Design the fixed half of a folding drone arm's hinge, right-hand version, 40,000 a year; take the pin's centre as datum, x outward along the arm, z up. The arm's tongue, 15.9 mm thick and round to 12 mm from its 5 mm pin, swings 106 degrees toward +y about that pin, whose top leans 18 degrees toward -y, and must find a stop at both ends; a sleeve of 31.1 mm bore slides over the joint and locks by a quarter turn, with two inner lugs, 4 mm long, 56 degrees wide and 14.3 mm from the axis, a 10 degree cone and a click from a 4 x 5 mm ball plunger. Inboard of x = -22 the part sits in a frame stub about 29 mm wide, clamped by M3 screws from above and below at x = -31 and -45, y = ±10.4, between faces at z = ±11, while plugs and a 5.7 mm harness pass through and the rotor lifts 44 N at x = 314.

The shape is compact and solid with a few accurate faces, so I die-cast it in A380 and machine only the fork, the ridges' cones, pin bore, plunger hole and threads.

The body is 28 mm round. A 16 mm slot, square to the leaning pin, leaves prongs 6 mm thick. The slot's floor lies 12 mm from the pin and is turned so that the tongue's heel meets it when open and its flank when folded: one milled face gives both stops.

Each prong carries a ridge, 32.6 mm across, for the sleeve. Its front is a 10 degree cone. Its back is a 6.5 degree ramp that draws the lugs inward, shallow enough to hold by friction. Without draft the ramps, flanks and stops of the ridges, up to 3 mm high, would drag in the die, so they lean back 2 degrees from the foot up, which takes 0.1 mm off their tops. Each ramp is set to meet the locked lug at its inner corner, so the draft costs the sleeve none of its turn.

Two cheeks, 22 mm high, are tapped right through, so a screw enters from each face. At their middle the lift gives 44 x 352 mm = 15.5 N m, or 176 N per screw over 22 mm. Behind the fork a way that narrows to 11.2 x 10.8 mm lets the plugs through.

The model, in FreeCAD:

```python
"""Hinge root right."""

import math
import FreeCAD as App
import Part
from FreeCAD import Vector

SIDES = (1, -1)
DECK_Z = 16
FRAME_WALL = 2.5
FOLD, PIN_LEAN = 106, 18  # the pins lean so that the folded arms pass each other
STUB_END = -22
ROOT_D, FORK_TIP, SLOT_H, HEEL, PIN_D, PIN_FLAT = 28, 17, 16, 12, 5, 13
CHEEK_END, CHEEK_H, CHEEK_Y, CHEEK_W, CHEEK_SCREWS = -50, 22, 10.4, 6.8, (-31, -45)
RIDGE_X = 12
RIDGE_D = 33
RIDGE_LAND = 16.3
RIDGE_CONE = 10
RIDGE_HALF = 9.4
RIDGE_STOP = 7.4
RAMP_ANGLE = 6.5
RIDGE_FOOT, RIDGE_DRAFT = 10, 2  # from just under the body's skin the ridges' sides lean back, to leave the die
RATCHET = (4, 5)
RATCHET_X = 9
SLEEVE_X = 8
LUG_R = 14.3
LUG_SPAN = 56
LUG_LOCKED = 70

O, X, Z = Vector(0, 0, 0), Vector(1, 0, 0), Vector(0, 0, 1)


def tan(degrees):
    return math.tan(math.radians(degrees))


def polar(radius, degrees):
    return radius * math.cos(math.radians(degrees)), radius * math.sin(math.radians(degrees))


def rect(x0, y0, x1, y1):
    return [(x0, y0), (x1, y0), (x1, y1), (x0, y1)]


def outline(points):
    """A flat face through points."""
    return Part.Face(Part.makePolygon(points + points[:1]))


def frustum(base, top):
    """A solid with flat sides between two outlines with the same number of points."""
    faces = [outline(base), outline(top)]
    for k in range(len(base)):
        faces.append(outline([base[k - 1], base[k], top[k], top[k - 1]]))
    return Part.makeSolid(Part.Shell(faces))


def drafted(corners, start, end, angle):
    """A convex outline, counter-clockwise, raised from start to end and narrowing by the draft angle."""
    inset = (end - start) * tan(angle)
    base = [Vector(x, y, start) for x, y in corners]
    top = []
    for k, p in enumerate(base):
        a = (p - base[k - 1]).normalize()
        b = (base[(k + 1) % len(base)] - p).normalize()
        top.append(p + (b - a) * (inset / a.cross(b).z) + Vector(0, 0, end - start))
    return frustum(base, top)


def rounded(width, height, radius, length, angle):
    """A block with round corners, centred on the z axis, rising from z = 0 and narrowing by the draft angle."""
    u, v = width / 2 - radius, height / 2 - radius
    tip = radius - length * tan(angle)

    def cross(r, z):
        return [Vector(x, y, z) for x, y in (
            (u + r, -v), (u + r, v), (u, v), (u, v + r), (-u, v + r), (-u, v),
            (-u - r, v), (-u - r, -v), (-u, -v), (-u, -v - r), (u, -v - r), (u, -v))]

    corners = []
    for x, y, turn in ((u, v, 0), (-u, v, 90), (-u, -v, 180), (u, -v, 270)):
        centre = Vector(x, y, 0)
        corners.append(Part.makeCone(radius, tip, length, centre, Z, 90).rotated(centre, Z, turn))
    return frustum(cross(radius, 0), cross(tip, length)).multiFuse(corners).removeSplitter()


def over(shape):
    return shape.rotated(O, X, 180)


ALONG = App.Placement(O, App.Rotation(Vector(1, 1, 1), 120)).toMatrix()  # u = y, v = z, along +x
UNDER_DECK = DECK_Z - FRAME_WALL


def rod(diameter, start, end):
    """A round bar along the x axis."""
    return Part.makeCylinder(diameter / 2, end - start, Vector(0, 0, start)).transformed(ALONG)


def fork_plane(hand):
    """The plane in which the arm folds."""
    return App.Placement(O, App.Rotation(X, hand * PIN_LEAN))


ROOT_WAY, WAY_DRAFT, ROOT_BACK = (13.4, 13, 4), 2.5, STUB_END - 3
RATCHET_FIT = RATCHET[0] - 0.02
RATCHET_SINK = 4.6


def ridge_cone():
    """Both ends (x, radius) of the cone that runs from a ridge's land to the tip of the fork."""
    r = RIDGE_D / 2
    return [(RIDGE_X + (r - RIDGE_LAND) / tan(RIDGE_CONE), RIDGE_LAND), (FORK_TIP, r - (FORK_TIP - RIDGE_X) * tan(RIDGE_CONE))]


def ramp_x(y):
    """The back of the upper ridge at its foot; the locked sleeve's lug meets it higher up, with the inner corner of its leading edge."""
    lug_y, lug_z = polar(LUG_R, LUG_LOCKED + LUG_SPAN / 2)
    return RIDGE_X + (y - lug_y) * tan(RAMP_ANGLE) - (lug_z - RIDGE_FOOT) * tan(RIDGE_DRAFT)


hand = 1
fork = fork_plane(hand)

root = rod(ROOT_D, STUB_END + 0.3, FORK_TIP)
back = drafted(rect(ROOT_BACK, -ROOT_D / 2 - 0.3, STUB_END + 0.6, ROOT_D / 2 + 0.3), 0, UNDER_DECK - 0.1, 1.5)
parts = [back, over(back)]
cheek = rounded(STUB_END - CHEEK_END, CHEEK_W, 2, CHEEK_H / 2, 2)
for side in SIDES:
    place = Vector((STUB_END + CHEEK_END) / 2 - 1, side * CHEEK_Y, 0)
    parts += [cheek.translated(place), over(cheek).translated(place)]

# bayonet: a conical ridge on each prong, with a ramp and a stop behind it
plan = [(ramp_x(-RIDGE_HALF), -RIDGE_HALF), (30, -RIDGE_HALF), (30, RIDGE_HALF), (ramp_x(RIDGE_HALF), RIDGE_HALF)]
profile = [(SLEEVE_X, 0), (SLEEVE_X, RIDGE_LAND), *ridge_cone(), (FORK_TIP, 0)]
ridge = outline([Vector(x, r, 0) for x, r in profile]).revolve(O, X, 360)
ridge = ridge.common(drafted(plan, RIDGE_FOOT, 20, RIDGE_DRAFT))
stop = rod(2 * RIDGE_LAND, 0, RIDGE_X)
stop = stop.common(drafted(rect(SLEEVE_X, -RIDGE_HALF, 30, -RIDGE_STOP), RIDGE_FOOT, 20, RIDGE_DRAFT))
parts += [ridge, stop, over(ridge), over(stop)]
root = root.multiFuse(parts).removeSplitter()

# flats for the ends of the pin
flat = Part.makeCone(5.5, 5.5 + 3 * tan(20), 3, Vector(0, 0, PIN_FLAT))
for end in (flat, over(flat)):
    root = root.cut(end.transformed(fork.toMatrix()))

# the harness way behind the fork
way = rounded(*ROOT_WAY, 0.1 - ROOT_BACK, WAY_DRAFT).transformed(ALONG).rotated(O, Z, 180)
root = root.cut(way)

# the fork, on whose floor the tongue stops open and folded
slot = Part.makeBox(50, 60, SLOT_H, Vector(-HEEL, -30, -SLOT_H / 2))
turned = fork * App.Placement(O, App.Rotation(Z, FOLD - 90))
root = root.cut(slot.transformed(turned.toMatrix()))

pin = Part.makeCylinder(PIN_D / 2, 40, Vector(0, 0, -20))
root = root.cut(pin.transformed(fork.toMatrix()))

root = root.cut(Part.makeCylinder(RATCHET_FIT / 2, ROOT_D, Vector(RATCHET_X, 0, 0)))
root = root.cut(Part.makeCone(0, RATCHET_SINK / 2, RATCHET_SINK / 2, Vector(RATCHET_X, 0, (ROOT_D - RATCHET_SINK) / 2)))

for x in CHEEK_SCREWS:
    for side in SIDES:
        root = root.cut(Part.makeCylinder(1.5, CHEEK_H, Vector(x, side * CHEEK_Y, -CHEEK_H / 2)))

result = root.removeSplitter()
Part.show(result)
```
